- Closes the end of a tray-shaped busway cover and gives the joint cover its threads.
- Datum: the tray's floor at its open end, on the centre line; x runs inward.
- Tray: 122 mm wide inside, 23 mm deep, with 2.5 mm chamfers at the floor's edges. Beads along the rims' tops reach 1.5 mm inward and are 3 mm high. The block slides in from the end.
- Tray floor: two 6.2 mm holes at x = 22.5, y = ±35, for M6 bolts that also clamp the channel below.
- Joint cover: lies on the rims at z = 23 and needs four M6 threads at x = 8.5 and 36.5, y = ±52.
- Silicone is gunned in from the tray side, after fitting, and must seal against floor and rims to IP54.
- The block is bonded to earth through its seat.
- Indoors, -5 to 40 °C.
- Four per product: 4,000 a year.

At 4,000 a year a die pays back, and casting gives the pocket, bosses and sealing chamfers in one shot. A380 fills thin walls well. Only the holes, countersinks and threads are machined afterwards.

The block is 121 x 45 x 23 mm, with 0.5 mm of play to each rim. Rebates along the top clear the beads by 0.5 mm in height, so it slides in and stays captive.

Metal stands where the threads need it: four corner bosses round an open pocket with a 4 mm floor. Each boss is cored from below to leave 10 mm for the M6 thread and its 1 mm countersink. A solid boss would be a thick lump beside much thinner walls and could shrink into pores where the thread is cut. The tap also runs out into the hollow.

The two bolt holes are 6.6 mm, wider than the tray's 6.2 mm, to take up casting scatter.

Round the rear face, chamfers of 5 mm at the sides and 3 mm at the foot form an open groove. Sealant can be gunned in and seen there; a 0.5 mm slot would not let it in reliably.

The model, in FreeCAD:

```python
"""End block. Die casting that closes a tray's end and carries the joint cover on four M6 threads (ISO 261).

The origin is on the tray's floor under the block's middle, 22.5 inside the open end; x runs outward, so the rear face is at -x.
"""

import math

import FreeCAD as App
import Part
from FreeCAD import Vector

WIDTH = 128
WALL = 3
TRAY = 23  # depth inside the rims
BEAD_OUT, BEAD_HIGH = 1.5, 3  # along the rims, for hanger clamps
ROOT_CHAMFER = 2.5
BLOCK_LONG, BLOCK_WALL, BLOCK_PLAY = 45, 4, 0.5
BLOCK_FLOOR = 4
BLOCK_WIDE = WIDTH - 2 * (WALL + BLOCK_PLAY)
BLOCK_PARTING = 3
DRAFT_OUT, DRAFT_IN, DRAFT_CORE = 1, 2.5, 3
BOSS_R, POCKET_R, BLOCK_R = 8, 2.5, 1.5
FLOOR_R = 1.5
SIDE_CHAMFER, FOOT_CHAMFER = 5, 3  # round the rear face: a sealant groove against the rims and the floor
TAP_ALONG, TAP_ACROSS, TAP_SINK = 28, 104, 8
TAP_DEEP = 10
BOSS_CORE, CORE_R = 9, 1  # hollows each boss under its thread
THREAD = 6
BLOCK_HOLE = 6.6  # ISO 273
BOLT_ROW = 35  # from the centre line to each bolt hole in the tray's floor
TAPS = [(i * TAP_ALONG / 2, j * TAP_ACROSS / 2) for i in (1, -1) for j in (1, -1)]
DOWN = Vector(0, 0, -1)


def outline(corners, z):
    """Closed wire at height z through corners (x, y, radius); rounded corners must be square."""
    arcs = []
    for i, (x, y, r) in enumerate(corners):
        corner = Vector(x, y, z)
        last, following = corners[i - 1], corners[(i + 1) % len(corners)]
        back = (Vector(last[0], last[1], z) - corner).normalize()
        ahead = (Vector(following[0], following[1], z) - corner).normalize()
        middle = corner + (back + ahead) * (r * (1 - math.sqrt(0.5)))
        arcs.append((corner + back * r, middle, corner + ahead * r, r))
    edges = []
    for i, (start, middle, end, r) in enumerate(arcs):
        edges.append(Part.LineSegment(arcs[i - 1][2], start).toShape())
        if r > 0:
            edges.append(Part.Arc(start, middle, end).toShape())
    return Part.Wire(edges)


def block_outline(z):
    """The block's plan at height z, drafted both ways from the parting plane."""
    inset = abs(z - BLOCK_PARTING) * math.tan(math.radians(DRAFT_OUT))
    x, y = BLOCK_LONG / 2 - inset, BLOCK_WIDE / 2 - inset
    c = SIDE_CHAMFER - (2 - math.sqrt(2)) * inset
    r = BLOCK_R - inset
    return outline([(x, -y, r), (x, y, r), (c - x, y, 0), (-x, y - c, 0), (-x, c - y, 0), (c - x, -y, 0)], z)


def pocket_outline(z):
    """The pocket's plan at height z, drafted from the top."""
    inset = (TRAY - z) * math.tan(math.radians(DRAFT_IN))
    x = BLOCK_LONG / 2 - BLOCK_WALL - inset
    y = BLOCK_WIDE / 2 - BLOCK_WALL - BEAD_OUT - inset
    boss_x = TAP_ALONG / 2 - BOSS_R - inset
    boss_y = TAP_ACROSS / 2 - BOSS_R - inset
    r, boss_r = POCKET_R - inset, BOSS_R + inset
    return outline([
        (x, -boss_y, r), (x, boss_y, r), (boss_x, boss_y, boss_r),
        (boss_x, y, r), (-boss_x, y, r), (-boss_x, boss_y, boss_r),
        (-x, boss_y, r), (-x, -boss_y, r), (-boss_x, -boss_y, boss_r),
        (-boss_x, -y, r), (boss_x, -y, r), (boss_x, -boss_y, boss_r),
    ], z)


def prism(points, along):
    """Extrude the polygon through the points."""
    return Part.Face(Part.makePolygon(points + points[:1])).extrude(along)


def boss_cores():
    """The hollows under the end block's four threads."""
    high = TRAY - TAP_DEEP
    core = Part.makeCone(BOSS_CORE / 2, BOSS_CORE / 2 - high * math.tan(math.radians(DRAFT_CORE)), high)
    core = core.makeFillet(CORE_R, [e for e in core.Edges if e.BoundBox.ZMin > high - 0.1])
    return [core.translated(Vector(x, y, 0)) for x, y in TAPS]


def end_block_casting():
    casting = Part.makeLoft([block_outline(z) for z in (0, BLOCK_PARTING, TRAY)], True, True)
    # Chamfers and rebates, which clear the rims' roots and beads
    side, shelf = BLOCK_WIDE / 2, TRAY - BEAD_HIGH - BLOCK_PLAY
    lean = (TRAY - shelf) * math.tan(math.radians(DRAFT_IN))
    cutters = []
    for profile in (
        [(side - ROOT_CHAMFER, 0), (side, 0), (side, ROOT_CHAMFER)],
        [(side - BEAD_OUT, shelf), (side, shelf), (side, TRAY), (side - BEAD_OUT - lean, TRAY)],
    ):
        cutter = prism([Vector(-BLOCK_LONG, y, z) for y, z in profile], Vector(2 * BLOCK_LONG, 0, 0))
        cutters += [cutter, cutter.mirror(Vector(0, 0, 0), Vector(0, 1, 0))]
    # The sealant groove under the rear edge
    rear = -BLOCK_LONG / 2
    groove = [(rear, 0), (rear + FOOT_CHAMFER, 0), (rear, FOOT_CHAMFER)]
    cutters.append(prism([Vector(x, -BLOCK_WIDE, z) for x, z in groove], Vector(0, 2 * BLOCK_WIDE, 0)))
    for cutter in cutters:
        casting = casting.cut(cutter)
    # Pocket between four corner bosses
    pocket = Part.makeLoft([pocket_outline(z) for z in (BLOCK_FLOOR, TRAY)], True, True)
    pocket = pocket.makeFillet(FLOOR_R, [e for e in pocket.Edges if e.BoundBox.ZMax < BLOCK_FLOOR + 0.1])
    casting = casting.cut(pocket)
    for core in boss_cores():
        casting = casting.cut(core)
    return casting


block = end_block_casting()
for x, y in TAPS:
    top = Vector(x, y, TRAY)
    block = block.cut(Part.makeCylinder(THREAD / 2, TRAY, top, DOWN))
    block = block.cut(Part.makeCone(TAP_SINK / 2, THREAD / 2, (TAP_SINK - THREAD) / 2, top, DOWN))
for y in (-BOLT_ROW, BOLT_ROW):
    block = block.cut(Part.makeCylinder(BLOCK_HOLE / 2, TRAY, Vector(0, y, TRAY), DOWN))

result = block.removeSplitter()
Part.show(result)
```
